Carries the front bearing of the motor in a robot joint, between gear and motor. Datum: joint axis and a ledge in the housing; z runs towards the motor.

- Housing: bore Ø97.01 above the ledge, with four M3 threads in the ledge on Ø91, evenly spaced, each midway between two of the gear's screw heads.
- Gear, below: fixed ring with sixteen M4 screw heads on Ø75, which rise to z = 3.5. Inside them turns a thin cup, Ø62.4, its rim at z = -0.2.
- Bearing: 25 x 37 x 7, from z = 2 to 9. It goes in from the motor side.
- Motor housing: flange from z = 5 up, bore Ø68.06, to be centred on this part. Its screws pass through.
- Motor winding: from z = 8, between radii 22.5 and 32.5.
- Shaft speed 3000 rpm, light radial load, grease on the gear side.
- 30 a year.

The motor shaft must run true to the gear, so the outside, the spigot and the bearing seat belong on one turned piece. I make it of 6061-T6.

The rim is Ø97 x 5 and fits the housing with 0.005 mm of play on the radius. A Ø68.02 spigot, 2 mm high, centres the motor housing. The bearing sits in a Ø36.99 seat, a light press, against a lip 1.5 mm wide.

The hub round the bearing is Ø43. It rises to z = 9 inside the winding and clears it by 1 mm. The spigot stops at z = 7, again 1 mm short of it.

On the gear side sixteen Ø8 pockets, 4 mm deep, take the screw heads with 0.5 mm to spare. They leave 1 mm of floor. This is enough, since the clamping force runs through the rim outside them. A relief of 0.7 mm keeps the turning cup 0.9 mm away. Four 3.4 mm holes pass the motor's screws.

CAD program (build123d, mm):

```python
"""Large bearing plate. Here z = 0 is the centre of the joint; the housing's ledge, z = 0 in the brief, lies at z = -14."""

import math
from collections import namedtuple
from types import SimpleNamespace as Sizes
from build123d import *

SHOULDER_HEIGHT, SHOULDER_OFFSET, UPPER_ARM, ELBOW_OFFSET = 162.5, 137.8, 425, 131
FOREARM, WRIST_1, WRIST_2, WRIST_3 = 392.2, 126.7, 99.7, 99.6
POSE = (-28.6, 21.1, -109.7, 26.4, 140.7, 49.7)  # J1 to J6
FIT = 0.02
GLUE = 0.03
SEAT = 0.005
CLIPS = {16: Sizes(r=7.6, t=1, width=2.2, lug=3.7, eye=1.7), 24: Sizes(r=11.45, t=1.2, width=3, lug=4.4, eye=2), 25: Sizes(r=11.95, t=1.2, width=3, lug=4.4, eye=2)}  # DIN 471, by shaft
LARGE = Sizes(
    r=58, port_r=57, wall=5, seam=-70.5, port=67.3, rim=32, crown=63, edge=13, bead=4,
    half=6.5, neck=45.5, lip=48, lip_t=2.2, pilot=40, pilot_h=3.5, passage=37.5, dowel=4, dowel_r=42.8, dowel_l=8,
    band=1.5, clamp_half=5.8, clamp_screw=4, clamp_x=52.3, clamp_seat=5, clamp_l=16,
    seal_r=50.5, seal=(-63, -58), cross_r=42.5, cross_split=31, cross=(-63.5, -48.5),
    count=8, screw=4, cross_circle=38, cross_l=20, spline_count=16, spline_screw=4, spline_circle=37.5, spline_l=20,
    hub_screw=6, hub_circle=15, hub_l=30, hub_floor=-65.5, hub_r=28, spigot=10,
    web_bore=33.5, spline_r=42.5, spline=(-24.5, -14.5), floor=-11, cup_r=31.2, boss_r=20, boss=(-48.5, -45.5),
    plate_r=48.5, plate=(-14, -9), flange=-5, motor_r=36.5, stator_r=34, air=21.25, stack=(-3.5, 22.5), winding=2.5, back=(24, 32),
    bore=8.5, nose=-26.5, nose_r=10.5, journal=12.5, race=14.4, bearing_r=18.5, bearing_w=7, front=-12, rotor_seat=15, clip=CLIPS[24],
    collar=33.5, collar_press=0.025, star_t=1.5, star_r=25, root_r=19, nut=(39, 42.5), pitch=0.75, strip=0.6, preload=1.4, pin=3, pin_r=27, pin_head=9, cover_r=32.5,
    tube_r=7.5, tube_bore=6.5, tube_bearing=(10.5, 4), stub_r=11.5, liner=1, inner_ring=13.5, outer_ring=(15, 20), code_r=17.5,
    pillar=3, pillar_r=29, board=46, board_r=44, board_flat=36, board_hole=7, lead_r=28.5, peg=2.5, plug_t=4.5, phase=2.4,
    socket=(11, 15, 10), plug=(4.2, 6), entry=7.5, port_mouth=30, tube_mouth=16, drop=45, core=2.4, solenoid=(12, 10.5),
    cap_screw=3, cap_circle=52.7, cap_boss=3.2, cap_screws=((45, 20), (315, 20), (135, 40), (225, 40)), cap_grip=10)
SMALL = Sizes(
    r=37.5, port_r=36.9, wall=4, seam=-47.7, port=52, rim=21, crown=52, edge=9, bead=3,
    half=3.3, neck=29, lip=30.5, lip_t=1.1, pilot=24.5, pilot_h=2.5, passage=22, dowel=2.5, dowel_r=26.8, dowel_l=8,
    band=1, clamp_half=2.9, clamp_screw=2.5, clamp_x=33.6, clamp_seat=3.5, clamp_l=10,
    seal_r=35.5, seal=(-44, -41), cross_r=35, cross_split=22.5, cross=(-40, -28),
    count=8, screw=3, cross_circle=28.5, cross_l=16, spline_count=8, spline_screw=3, spline_circle=27, spline_l=20,
    hub_screw=4, hub_circle=9.75, hub_l=25, hub_floor=-41.5, hub_r=19, spigot=5.5,
    web_bore=23.5, spline_r=30, spline=(-17, -12), floor=-7.5, cup_r=21.6, boss_r=13.6, boss=(-24.5, -22.5),
    plate_r=30, plate=(-12, -9), flange=-6, motor_r=24, stator_r=22, air=13.75, stack=(-2.5, 11.5), winding=3, back=(16.5, 23),
    bore=5.75, nose=-18, nose_r=6.5, journal=8.5, race=9.95, bearing_r=13, bearing_w=5, front=-9.5, rotor_seat=10.5, clip=CLIPS[16],
    collar=24.5, collar_press=0.02, star_t=1, star_r=17, root_r=13, nut=(29.5, 33.5), pitch=0.75, strip=0.35, preload=1, pin=2.5, pin_r=18.8, pin_head=7, cover_r=22.8,
    tube_r=4.5, tube_bore=3.5, tube_bearing=(7, 4.5), stub_r=7.5, liner=0.5, inner_ring=10.5, outer_ring=(12, 15), code_r=13.75,
    pillar=2.5, pillar_r=19.5, board=37, board_r=29.5, board_flat=24.5, board_hole=4.5, lead_r=19.3, peg=1.5, plug_t=3, phase=1.3,
    socket=(7, 10, 8), plug=(2.6, 4), entry=6, port_mouth=19, tube_mouth=11.5, drop=29, core=1.5, solenoid=(9, 9),
    cap_screw=2.5, cap_circle=33.8, cap_boss=2.7, cap_screws=((60, 20), (300, 20), (180, 40)), cap_grip=9)
MOTOR_SCREW = Sizes(d=3, length=16, circle=45.5, count=4)  # of the large joints; in the small ones the spline's screws hold the motor too
LONG_PORT = WRIST_1 + SMALL.seam  # the neck of wrist 2
FOOT_TURN = 6
FOOT_HEIGHT = SHOULDER_HEIGHT + LARGE.seam
ELBOW = Sizes(seam=ELBOW_OFFSET + LARGE.seam, port=66.5, bend=58, r=57.5, wall=5.5)
TOOL = Sizes(r=31.5, plate=12, circle=25, recess=15.75, recess_h=7.5, recess_blend=1.5, pin=6,  # ISO 9409-1-50-4-M6
             front=15, blend=3, web=(28, 33), sensor_r=30, screws_r=20, boss=10, socket_z=38, flat=35, seam=WRIST_3 + SMALL.seam)
PLATE = Sizes(half=185, corner=31.5, top=745)
PITCH = {2: 0.4, 2.5: 0.45, 3: 0.5, 4: 0.7, 5: 0.8, 6: 1, 8: 1.25, 12: 1.75, 20: 1.5}  # coarse, but for the M20 of the arm's socket
CLEAR = {2.5: 2.9, 3: 3.4, 4: 4.5, 5: 5.5, 6: 6.6, 8: 9}
HEAD = {2.5: 4.5, 3: 5.5, 4: 7, 5: 8.5, 6: 10, 8: 13}
UP = (0, 0, 1)
DOWN = (0, 0, -1)
ON = (Align.CENTER, Align.CENTER, Align.MIN)
Holes = namedtuple("Holes", "at along d depth kind through sink", defaults=("drill", False, 0))  # kind: drill, flat, tap or ream


def sin(angle):
    return math.sin(math.radians(angle))


def cos(angle):
    return math.cos(math.radians(angle))


def polar(r, angle, z=0):
    return r * cos(angle), r * sin(angle), z


def circle_of(r, count, z=0, start=0):
    return [polar(r, start + 360 * k / count, z) for k in range(count)]


def shape(points, plane=Plane.XZ):
    """A closed outline. A third number rounds that corner, or chamfers it if it is negative."""
    with BuildSketch() as sketch:
        Polygon(*[p[:2] for p in points], align=None)
        for x, y, size in (p for p in points if len(p) > 2):
            corner = sketch.vertices().sort_by_distance((x, y, 0))[0]
            fillet(corner, size) if size > 0 else chamfer(corner, -size)
    face = sketch.face()
    return plane * (face if face.normal_at().Z > 0 else -face)


def section(outer, inner, plane=Plane.XZ):
    """The half section of a turned piece; both lines are (radius, z) with z rising."""
    return shape(outer + inner[::-1], plane)


def rod(points, along, d, length, mode=Mode.ADD):
    with Locations(*[Plane(p, z_dir=along) for p in points]):
        Cylinder(d / 2, length, align=ON, mode=mode)


def drill(*patterns):
    """Cuts hole patterns; threads are plain, and a blind one has its core drilled two pitches deeper."""
    for h in patterns:
        rod(h.at, h.along, h.d, h.depth, Mode.SUBTRACT)
        if h.kind == "tap" and not h.through:
            rod(h.at, h.along, h.d - PITCH[h.d], h.depth + 2 * PITCH[h.d], Mode.SUBTRACT)
        if h.sink:
            with Locations(*[Plane(p, z_dir=h.along) for p in h.at]):
                Cone(h.sink / 2, 0, h.sink / 2, align=ON, mode=Mode.SUBTRACT)


def turned(lines, *patterns):
    with BuildPart() as piece:
        revolve(section(*lines), Axis.Z)
        drill(*patterns)
    return piece.part


def motor_screws(z):
    return circle_of(MOTOR_SCREW.circle, MOTOR_SCREW.count, z, 180 / LARGE.count)


def spline_points(j, z):
    return circle_of(j.spline_circle, j.spline_count, z, 180 / j.spline_count)


def bearing_plate_lines(j):
    (low, high), relief, top, spigot = j.plate, j.spline[1] + 1.2, j.front + j.bearing_w, j.stator_r + GLUE - FIT
    return ([(j.plate_r, low, -0.5), (j.plate_r, high, -0.3), (spigot, high), (spigot, high + 2, -0.4),
             (j.bearing_r + 3, high + 2), (j.bearing_r + 3, top, -0.3)],
            [(j.cup_r + 1.5, low), (j.cup_r + 1.5, relief), (j.bearing_r - 1.5, relief), (j.bearing_r - 1.5, j.front), (j.bearing_r - SEAT, j.front), (j.bearing_r - SEAT, top, -0.4)])


def spline_holes(j, low, high):
    return Holes(spline_points(j, high), DOWN, CLEAR[j.spline_screw], high - low, through=True)


def flange_holes(j, low, high):
    return Holes(motor_screws(high), DOWN, CLEAR[MOTOR_SCREW.d], high - low, through=True) if j is LARGE else spline_holes(j, low, high)


def bearing_plate_holes(j):
    """The large plate has pockets for the heads of the spline's screws."""
    heads = Holes(spline_points(j, j.plate[0]), UP, HEAD[j.spline_screw] + 1, j.spline_screw, "flat")
    return [flange_holes(j, *j.plate)] + [heads] * (j is LARGE)


def port_place(port):
    return Pos(port, 0, 0) * Rot(0, 90, 0)


FOOT_AT = Pos(0, 0, PLATE.top) * Rot(0, 0, FOOT_TURN)
J1 = FOOT_AT * Pos(0, 0, SHOULDER_HEIGHT) * Rot(0, 0, POSE[0] - 90)
J2 = J1 * port_place(SHOULDER_OFFSET) * Rot(0, 0, -90 - POSE[1])
J3 = J2 * Pos(UPPER_ARM, 0, 0) * Rot(0, 0, 180)
ELBOW_AT = J3 * Pos(0, 0, -ELBOW_OFFSET) * Rot(0, 0, 180 - POSE[2])
J4 = ELBOW_AT * Pos(FOREARM, 0, 0) * Rot(0, 180, 0)
J5 = J4 * Rot(0, 0, POSE[3]) * Pos(0, 0, -WRIST_1) * Rot(0, -90, 0)
J6 = J5 * Rot(0, 0, POSE[4]) * Pos(0, 0, -WRIST_2) * Rot(0, -90, 0)
TOOL_AT = J6 * Rot(0, 0, POSE[5]) * Pos(0, 0, -WRIST_3)
LARGE.seams = [FOOT_AT * Pos(0, 0, FOOT_HEIGHT), J1 * port_place(LARGE.port), ELBOW_AT * Pos(0, 0, ELBOW.seam),
               J2 * port_place(LARGE.port), J3 * port_place(LARGE.port), ELBOW_AT * port_place(ELBOW.port)]
SMALL.seams = [J5 * port_place(LONG_PORT), J6 * port_place(SMALL.port), TOOL_AT * Pos(0, 0, TOOL.seam), J4 * port_place(SMALL.port)]
LARGE.joints, SMALL.joints = [J1, J2, J3], [J4, J5, J6]
for joint in (LARGE, SMALL):
    joint.outputs = [seam * Pos(0, 0, -joint.seam) for seam in joint.seams[:3]]
    joint.halves = [seam * Rot(0, 0, turn) for seam in joint.seams for turn in (0, 180)]

result = turned(bearing_plate_lines(LARGE), *bearing_plate_holes(LARGE))
```
